An aileron on a small aircraft has a skin of 0.3 mm polycarbonate, wrapped round its nose and open at the trailing edge. We need the piece that joins the two lips there.

Measured forward from the trailing edge: the lips' inner faces are 0.6 apart at the edge and open by 5.5° each. The ribs inside end 10 mm ahead of the edge. The edge is straight and 480 long between the aileron's two ends, where nothing may stick out. The ends are parallel, but 10° off square to the edge: going forward from it, a line square to the edge nears the root end.

The joint is glued, and has to keep the edge straight and closed under air loads at 90 km/h. It is used outdoors in dry weather. Each aircraft takes two, so 120 a year.

A narrow flat strip between the lips does this. It is polycarbonate like the skin, so one glue suits both faces and all three layers expand alike.

Thickness follows from the gap: 0.5 in 0.6 leaves 0.05 of glue on each side at the edge. The width is a compromise, because the lips diverge. At 4 mm forward they are 1.37 apart, so the glue is already 0.44 thick a side. A strip reaching to the ribs, 10 mm in, would have 1 mm of glue a side there, which adds weight and little hold.

At 478 long it stops about 1 mm short of each end at the trailing edge. Its ends are square and the aileron's are not, so its front corners are 0.4 short at the root and 1.8 at the tip: nothing sticks out. It is a plain rectangle, cut from sheet with a guillotine, since a laser browns polycarbonate and leaves soot where the glue must hold. The same piece serves port and starboard.

CAD program (CadQuery, mm):

```python
"""Aileron strip, about its middle: x runs along the trailing edge, which lies at y = 2."""

import cadquery as cq

STRIP_W, STRIP_T = 4, 0.5  # bonded between the two lips of each trailing edge
ROOT_CHORD, TIP_CHORD = 305, 220
PANEL_L = 484
WING_FOIL = ((100, -3, 0), (13, -3, 220), (1.8, -1.9, 9), (-0.8, 0.3, 3), (3, 3.2, 22), (10, 5.6, 95), (23, 7.2, 240), (42, 7, 400), (60, 5.1, 380), (100, -2.6, 0))
END_RIB = 8  # under the skin
AILERON_GAP = 1.5


def between(pair, share):
    return pair[0] + (pair[1] - pair[0]) * share


def chord_at(x):
    return between((ROOT_CHORD, TIP_CHORD), x / PANEL_L)


TRAILING = [cq.Vector(x, chord_at(x), chord_at(x) * (WING_FOIL[0][1] + WING_FOIL[-1][1]) / 200) for x in (0, PANEL_L)]
AILERON_EDGE = [between(TRAILING, x / PANEL_L) for x in (END_RIB + AILERON_GAP + 1, PANEL_L - AILERON_GAP - 1)]
length = round((AILERON_EDGE[1] - AILERON_EDGE[0]).Length)

result = cq.Workplane("XY").box(length, STRIP_W, STRIP_T)
```
